This housing carries a robot arm's shaft, so that the gear motor's own shaft isn't bent. Measure outward from the mounting cheek's outer face; the cheek is 4 mm thick and has a 40.3 mm hole.

The motor sits behind the cheek. Its 34 mm pilot reaches 1 mm past the face, and its four M5 threads form a 40 mm square. Inside come:

- a 32 mm clutch from 3 to 41, with set screws at 15 and 33, reached 35° either side of the top;
- an angle sensor, 34 × 8, centred at 47, slid in from the motor's end with a 6 mm lead boss pointing down;
- two 6001 bearings, 10 apart, the first starting at 53. The 12 mm shaft's circlip must pass inward.

A stop plate with four M4 screws closes the end. Beyond 79 a stop screw sweeps outside radius 25. The arm bends the shaft with 16 N m. 400 a year.

The two bearings stand 18 mm apart at their centres, so 16 N m puts about 890 N on each seat. What matters more is that motor, clutch and bearings share one axis. One turned piece in 6061 does that: its 34 mm bore sits directly on the motor's pilot, and both 28 mm bearing seats are cut in a single set-up. The ledge between them and the 34 mm bore leaves that bore for a second set-up from the other end, with the barrel, turned in the same set-up as the seats, clocked true first.

A 24 mm ledge from 51 to 53 stops the outer rings and lets the circlip through. The end face is at 79.2, which leaves the rings 0.2 mm of float under the stop plate.

The barrel is 46 mm outside, clear of the sweeping screw. Its 9 mm wall takes the blind M4 threads on a 37 mm circle. The flange is 72 × 5 mm, and the M5 heads just clear the barrel.

Four 5.5 mm holes give a hex key its way to the clutch. A 6 mm slot, open at the motor's end, admits the sensor with its lead and keeps it from turning; an M4 set screw fixes it.

The model, in OpenSCAD:

```openscad
// Shoulder housing: z runs outward from the cheek's outer face, and x points up.

$fn = 192;

SIDES = [1, -1];  // signs for the two sides of a middle
ARM_RANGE = [-20, 90];
ARM_MIDDLE = (ARM_RANGE[0] + ARM_RANGE[1]) / 2;
CLEAR_M5 = 5.5;  // ISO 273, medium
EDGE = 0.5;  // chamfer on turned pieces

WORM_HOLES = [for (a = SIDES, b = SIDES) [a * 20, b * 20]];
WORM_PILOT = 34;
SHOULDER_BEARING = [12, 28, 8];  // 6001
SHOULDER_SEAT = 53;
SHOULDER_SPACER = 10;
FLOAT = 0.2;  // end play of the outer rings under the stop plate
SHOULDER_COLLAR = SHOULDER_SEAT + 2 * SHOULDER_BEARING[2] + SHOULDER_SPACER;
SHOULDER_END = SHOULDER_COLLAR + FLOAT;
SHOULDER_BARREL = 46;
SHOULDER_BORE = 24;
SHOULDER_FLANGE_T = 5;
SHOULDER_SPIGOT = 40;
SHOULDER_START = -2.5;
SHOULDER_OUTSIDE = [[SHOULDER_SPIGOT, 0], [72, SHOULDER_FLANGE_T], [SHOULDER_BARREL, SHOULDER_END]];
SHOULDER_INSIDE = [[WORM_PILOT, SHOULDER_SEAT - 2], [SHOULDER_BORE, SHOULDER_SEAT],
                   [SHOULDER_BEARING[1], SHOULDER_END]];
CLUTCH_SCREWS = [15, 33];
ANGLE_SENSOR_Z = SHOULDER_SEAT - 6;
SHOULDER_END_HOLES = [for (k = [0:3]) 37 / 2 * [cos(45 + 90 * k), sin(45 + 90 * k)]];

END_THREAD = 8;
END_DRILL_DEPTH = 10;
SENSOR_SLOT = 6;  // open toward the motor: the angle sensor slides in with its lead, and the lead's boss clocks it

// The chamfer of step k toward its neighbour n; none in an inner corner.
function chamfer(steps, k, n, way) =
    n < 0 || n >= len(steps) ? EDGE
    : max(0, min(EDGE, way * (steps[n][0] - steps[k][0]) / 2));

// The [radius, z] points of steps [diameter, z of its end], with a chamfer on each edge that stands out.
function contour(start, steps, inside = false) =
    let (way = inside ? 1 : -1)
    [for (k = [0:len(steps) - 1])
        let (r = steps[k][0] / 2,
             low = k > 0 ? steps[k - 1][1] : start,
             end = steps[k][1],
             before = chamfer(steps, k, k - 1, way),
             after = chamfer(steps, k, k + 1, way))
        each concat(
            before > 0 ? [[r + way * before, low], [r, low + before]] : [[r, low]],
            after > 0 ? [[r, end - after], [r + way * after, end]] : [[r, end]])];

function reversed(points) = [for (k = [len(points) - 1:-1:0]) points[k]];

// A stepped body about z.
module turn(start, outside, inside) {
    rotate_extrude()
        polygon(concat(contour(start, outside), reversed(contour(start, inside, true))));
}

// A hole's room, against z.
module drill(d, depth, proud = 1) {
    translate([0, 0, -depth])
        cylinder(d = d, h = depth + proud);
}

// A place on a barrel about z, with its own z pointing outward.
module radial(z, degrees, radius) {
    rotate([0, 0, degrees])
        translate([radius, 0, z])
            rotate([0, 90, 0])
                children();
}

// Blind M4 holes for a stop plate.
module end_holes(z, holes) {
    for (p = holes)
        translate([p[0], p[1], z]) {
            drill(4, END_THREAD);
            drill(3.3, END_DRILL_DEPTH);
        }
}

difference() {
    turn(SHOULDER_START, SHOULDER_OUTSIDE, SHOULDER_INSIDE);

    for (p = WORM_HOLES)
        translate([p[0], p[1], SHOULDER_FLANGE_T])
            drill(CLEAR_M5, SHOULDER_FLANGE_T + 1);

    end_holes(SHOULDER_END, SHOULDER_END_HOLES);

    // to the clutch's set screws
    for (z = CLUTCH_SCREWS, side = SIDES)
        radial(z, side * ARM_MIDDLE, SHOULDER_BARREL / 2)
            drill(5.5, 8);

    // the angle sensor's set screw
    radial(ANGLE_SENSOR_Z, 0, SHOULDER_BARREL / 2)
        drill(4, 8);

    // the angle sensor's slot
    hull()
        for (z = [-ANGLE_SENSOR_Z, ANGLE_SENSOR_Z])
            translate([0, 0, z])
                rotate([0, -90, 0])
                    cylinder(d = SENSOR_SLOT, h = SHOULDER_BARREL);
}
```
